We need the part that ties two swivel castors to the floor plate of a 55 kg indoor robot. Measure from the beam's centre on the plate's top face.

- Castors: swivel axes at x = ±175 mm, tops 50 mm above the plate. Each has a 60 mm square top plate with four M6 clearance holes on a 48 mm square, and sweeps a 55 mm radius below it.
- Floor plate: 5 mm steel, cut away beyond x = ±117. It has M6 clearance holes at (±92, ±22), reached from below, and M5 threads at (±30, 17) and (±36, -6) for brackets that stand on your part.
- Load: 700 N upward on one castor, whose wheel may touch the floor 22 mm outside its swivel axis.

The floor is mopped with disinfectant. Quantity: 600 a year.

The castor tops lie 50 mm above the plate, so the part is a flat strip that steps up at both ends. Laser cutting and four bends make it in one piece, without welds. The four M6 holes at x = ±92 end only 4 mm from where the bends begin, and a hole needs about 12 mm, two thicknesses, to stay round. So these four are left out of the laser cutting, and drilled and tapped after bending.

The worst section runs through the two M6 holes at x = 92. There 700 N acts on a lever of 197 - 92 = 105 mm. A strip 70 mm wide and 6 mm thick, less the holes, has a section modulus of 58 x 36 / 6 = 348 mm³, which gives 211 MPa. S355 carries that.

The risers' outer faces stand at x = 115, 5 mm clear of the swinging castors. The bends have a 10 mm inside radius. The 6 mm thickness also gives the M6 threads one diameter of depth, so no nuts are needed. Plain 5.5 mm holes let the bracket screws through to the plate. Powder coating protects the steel from the mop.

The model, in FreeCAD:

```python
"""Castor beam. Lies on the floor plate and steps up at each end to the seat of a castor. Drawn as the front one."""

import FreeCAD as App
import Part
from FreeCAD import Vector

SIDES = (1, -1)
CLEAR = {3: 3.4, 4: 4.5, 5: 5.5, 6: 6.6, 8: 9}  # clearance holes by thread


def both(x, *rest):
    return [(s * x, *rest) for s in SIDES]


def corners(x, y, about=(0, 0)):
    return [(about[0] + s * x, about[1] + t * y) for t in (-1, 1) for s in SIDES]


SKIRT_Z = 27
SKIRT_WALL = 3
FLOOR_T = 5
FLOOR_UNDER = SKIRT_Z + SKIRT_WALL
FLOOR_Z = FLOOR_UNDER + FLOOR_T
CASTOR_X = 175
CASTOR_Y = 185
CASTOR_H = 85
CASTOR_PITCH = 48
CASTORS = corners(CASTOR_X, CASTOR_Y)
CASTOR_SCREWS = [p for c in CASTORS for p in corners(CASTOR_PITCH / 2, CASTOR_PITCH / 2, c)]
BEAM_W, BEAM_T, BEAM_R, BEAM_STEP_X, BEAM_END_X, BEAM_GRID = 70, 6, 10, 112, 211, (92, 22)
BEAM_SCREWS = [p for y in (-CASTOR_Y, CASTOR_Y) for p in corners(*BEAM_GRID, (0, y))]
BATTERY_STOP_SCREWS = corners(30, 168)
LIDAR_BRACKET_SCREWS = both(36, -191)


def edges_at(shape, points):
    """The edges whose middles lie at these points."""
    return [e for e in shape.Edges if any(e.CenterOfMass.distanceToPoint(p) < 0.01 for p in points)]


def skin(step_x, low, high):
    """One side of the folded sheet, from end to end, in the middle of the beam's width."""
    line = [(-BEAM_END_X, high), (-step_x, high), (-step_x, low), (step_x, low), (step_x, high), (BEAM_END_X, high)]
    return [Vector(x, 0, z) for x, z in line]


seat = CASTOR_H - FLOOR_Z
under = skin(BEAM_STEP_X + BEAM_T / 2, 0, seat)
top = skin(BEAM_STEP_X - BEAM_T / 2, BEAM_T, seat + BEAM_T)

section = Part.Face(Part.makePolygon(under + top[::-1] + under[:1]))
section.translate(Vector(0, -BEAM_W / 2, 0))
beam = section.extrude(Vector(0, BEAM_W, 0))

# inside and outside of the bends
beam = beam.makeFillet(BEAM_R, edges_at(beam, [under[1], under[4], top[2], top[3]]))
beam = beam.makeFillet(BEAM_R + BEAM_T, edges_at(beam, [top[1], top[4], under[2], under[3]]))

ends = [Vector(x, y, seat + BEAM_T / 2) for x, y in corners(BEAM_END_X, BEAM_W / 2)]
beam = beam.makeFillet(11, edges_at(beam, ends))

holes = []
for d, places in ((6, CASTOR_SCREWS + BEAM_SCREWS), (CLEAR[5], BATTERY_STOP_SCREWS + LIDAR_BRACKET_SCREWS)):
    for x, y in places:
        if y < 0:
            holes.append(Part.makeCylinder(d / 2, seat + BEAM_T + 2, Vector(x, y + CASTOR_Y, -1)))

result = beam.cut(holes)
Part.show(result)
```
